Cooling water has to reach the closed upper end of a hollow copper electrode, close to a source that gives off up to 2 kW between two electrodes. Your part divides the electrode's bore into a way up and a way down.

Measure downward from the closed end, where the bore's full width stops; the drill's point goes 3.6 mm further up. The bore is 12 mm wide. A brass water head on the electrode's foot continues it to 151 mm. From there to 156 mm the head has a 6.1 mm seat, in which this part must be fixed watertight. Below the seat one hose joins; the other joins the head's side, above the seat.

All electrodes lie in one series circuit with 1.7 l/min at 20 °C and 3 bar. In half of them the water goes up through the part, in the others down, so it must work both ways. The pressure inside and outside it is nearly equal. Quantity: 120 a year.

A piece of standard copper tube, 6 × 0.5 mm, sawn to 145 mm, is enough. It is soldered into the brass head over the 5 mm seat, and copper takes solder well. The 0.5 mm wall has almost no pressure to carry, because water stands on both sides.

The length puts the open end 11 mm below the end of the bore. Water turns there through π × 6 × 11 = 207 mm², ten times the tube's own bore, so the turn doesn't throttle the flow, yet the stream still reaches the hot end.

The tube's 5 mm bore has 19.6 mm². At 1.7 l/min, or 28,300 mm³/s, the water runs at 1.4 m/s inside. The ring around the tube has π/4 × (12² − 6²) = 85 mm², which gives 0.33 m/s. Both ends are plain, so the direction of flow makes no difference.

The part in FreeCAD (millimetres):

```python
"""Dip tube. z = 0 is its lower, soldered end, 156 mm below the closed end of the bore; z points up."""

import FreeCAD as App
import Part
from FreeCAD import Vector

DIP_TUBE = (6, 0.5, 145)

d, wall, length = DIP_TUBE
bore = d - 2 * wall

result = Part.makeCylinder(d / 2, length).cut(Part.makeCylinder(bore / 2, length))
Part.show(result)
```
